This part ties a leaf chain to the underside of a fork stage, and catches the stage if a chain parts. Take x from the stage's centreline, y from the stop plane toward the stage's end, and z from its flat underside. The stage's side is at x = 73 and its end at y = 105; a lip fills the underside inside x = 40, and another chain hangs out of it between x = 43 and 54 up to y = 46. The chain's pin, 4.45 mm thick, lies across the arm at x = 79, y = −7, z = −2.5; it holds plates 3.2 mm thick together and has 7.4 mm between head and clip. A fixed plate at x = 62 to 72, with its top at z = −2, meets the stop plane. The pull is 1.8 kN, or 7.3 kN in a collision; a rack beam lies at z = −17. Make 400 a year.

The chain runs beside the stage but the metal to hold on to is under it, so the anchor is an L in section: a 9 mm foot below, and a rib that rises 3 mm beside the stage to give the fork its height. It is milled from 42CrMo4.

The fork has a 3.5 mm slot and is 7.4 mm wide over its prongs, to suit the pin. Each prong is 1.95 mm thick with 7.5 mm left beside the hole. In a collision that is 7,300 / (2 × 1.95 × 7.5) = 250 MPa.

A notch out to x = 56 and 49 mm long clears the second chain. Behind it the foot widens inward to x = 40.5 for two M8 countersunk screws at x = 50, 28 mm apart. The offset pull loads each with about 8.4 kN in shear, or 230 MPa.

The face at y = 0 is the stop. It overlaps the fixed plate by 7 mm in height.

The part in CadQuery (millimetres):

```python
"""Stage anchor."""

import cadquery as cq

S2_BOTTOM = -80
CLEVIS_W, CLEVIS_SLOT, CLEVIS_DEPTH, CLEVIS_PIN, CLEVIS_HOLE = 7.4, 3.5, 13, 6, 4.5  # the fork leaves room for its pin's head and clip
TINE_CHAIN_Z = -19.5
TINE_PULLEY_R = 31.5
MID_CHAIN_Z = TINE_CHAIN_Z - 2 * TINE_PULLEY_R  # both chain pairs have a strand at this height
STAGE_CHAIN_X = 79
STAGE_ANCHOR = dict(inner=40.5, notch=56, notch_l=49, rib=73.5, outer=84.5, length=101, foot=9, height=12, screw_x=50, screws=(61, 89))  # its underside clears the rack beam by 8 mm
BOLT_D = 12
CLEARANCE = {2.5: 2.9, 4: 4.5, 6: 6.6, 8: 9, 10: 11, 12: 13.5, 16: 17.5}


def sunk(holes, size, sink=0):
    """For a countersunk screw, ISO 10642."""
    return holes.cskHole(CLEARANCE[size], round(2.24 * size + 2 * sink, 2), 90)


STAGE_ANCHOR_PIN = (STAGE_CHAIN_X, CLEVIS_PIN - CLEVIS_DEPTH, MID_CHAIN_Z - S2_BOTTOM)


def cut_fork(part, end):
    """Cuts a chain's fork into the part, from the middle of its end inward: the slot, and a relief on either side."""
    slots = (
        cq.Workplane("XZ", origin=end)
        .rarray((CLEVIS_W + CLEVIS_SLOT) / 2, 1, 3, 1)
        .rect(CLEVIS_SLOT, 2 * BOLT_D)
        .extrude(-CLEVIS_DEPTH)
    )
    return part.cut(slots)


def stage_anchor_outline():
    """Its stop face lies at y = 0; the notch clears the tine pulley's chain."""
    a = STAGE_ANCHOR
    points = [
        (a["outer"], -CLEVIS_DEPTH),
        (a["outer"], a["length"]),
        (a["inner"], a["length"]),
        (a["inner"], a["notch_l"]),
        (a["notch"], a["notch_l"]),
        (a["notch"], 0),
        (a["rib"], 0),
        (a["rib"], -CLEVIS_DEPTH),
        (a["outer"], -CLEVIS_DEPTH),
    ]
    return (
        cq.Sketch()
        .polygon(points)
        .vertices(cq.selectors.NearestToPointSelector((a["notch"], a["notch_l"], 0)))
        .fillet(3)
        .reset()
    )


a = STAGE_ANCHOR
anchor = (
    cq.Workplane("XY", origin=(0, 0, -a["foot"]))
    .placeSketch(stage_anchor_outline())
    .extrude(a["height"])
    .cut(cq.Workplane("XY").box(a["rib"], a["length"], a["height"], centered=False))  # its seat under stage 2
)
anchor = cut_fork(anchor, (STAGE_CHAIN_X, -CLEVIS_DEPTH, 0))

underside = cq.Plane(origin=(a["screw_x"], 0, -a["foot"]), xDir=(0, 1, 0), normal=(0, 0, -1))
anchor = sunk(
    anchor.copyWorkplane(cq.Workplane(underside)).pushPoints([(y, 0) for y in a["screws"]]),
    8,
)
anchor = anchor.copyWorkplane(
    cq.Workplane("YZ", origin=(a["outer"], *STAGE_ANCHOR_PIN[1:]))
).hole(CLEVIS_HOLE)

result = anchor
```
